The front gate of a carrier's cargo bed turns on two removable 8 mm pins, each held at both ends by a lug on the hull's steel nose; design that lug. The two lugs of a pin are 54 mm apart between their middles, and the gate bears on the pin by a single lug, 7 mm from the middle of the inner one. From the pin's axis, with y rearward and z up, the nose plate slopes from y = 14, z = -4 mm down to y = -50, z = -94 mm. The gate's bottom rail sweeps round the pin and comes within 14 mm of its axis. A person leaning 500 N on the open gate pushes about 820 N rearward into the four lugs, and one pin may take it all. The joint lives in mud and is worked by hand. With four on a vehicle, 800 are needed a year.

If one pin takes the whole 820 N, its inner lug, close beside the gate's, carries 820 x 47 / 54 = 714 N, or 714 / (8 x 6) = 14.9 MPa on the hole of a 6 mm plate. Mild steel S235 is ample and welds straight to the nose. The lug is a flat laser-cut blank with no bend.

The eye has a 10 mm radius, which passes the sweeping rail with 4 mm to spare and leaves 5.5 mm of metal round the hole. The hole is 9 mm for the 8 mm pin, so it still goes in by hand with dirt and paint about.

From the eye the outline widens in straight lines to a foot that follows the nose's slope for 36 mm. The push goes into the plate along that foot, which is also the weld's length.

CAD program (CadQuery, mm):

```python
"""Front hinge lug. The origin is on the pin's axis; x points rearward, y up and z along the pin."""

import math
import cadquery as cq

CLEAR = {3: 3.4, 4: 4.5, 5: 5.5, 6: 6.6, 8: 9, 10: 11, 12: 13, 16: 16.4}
FLOOR_Z = 170
DECK_Z = 430
NOSE_Y = -760
DECK_FRONT = -655
SEAM_Y = -480
NOSE_LINE = [(DECK_FRONT - 0.8, DECK_Z), (-696, 420), (NOSE_Y, 330), (NOSE_Y, 275), (-520, FLOOR_Z), (SEAM_Y, FLOOR_Z)]
BED_FRONT = -670
GATE_SETBACK = 40
HINGE_Z = 424
HINGE_T = 6
HINGE_PIN = 8
HINGE_R = 10


def tangent_point(point, side):
    """Where the line from a point touches the lug's eye; side is 1 for anticlockwise of the point, -1 for clockwise."""
    angle = math.atan2(point.y, point.x) + side * math.acos(HINGE_R / point.Length)
    return HINGE_R * math.cos(angle), HINGE_R * math.sin(angle)


def make_front_hinge_lug():
    top, foot = (cq.Vector(*p) - cq.Vector(BED_FRONT - GATE_SETBACK, HINGE_Z) for p in NOSE_LINE[1:3])
    low, high = (top + (foot - top).normalized() * down for down in (40, 4))
    return (
        cq.Workplane("XY")
        .moveTo(*tangent_point(high, 1))
        .threePointArc((0, HINGE_R), tangent_point(low, -1))
        .lineTo(low.x, low.y)
        .lineTo(high.x, high.y)
        .close()
        .moveTo(0, 0)
        .circle(CLEAR[HINGE_PIN] / 2)
        .extrude(HINGE_T)
    )


result = make_front_hinge_lug()
```
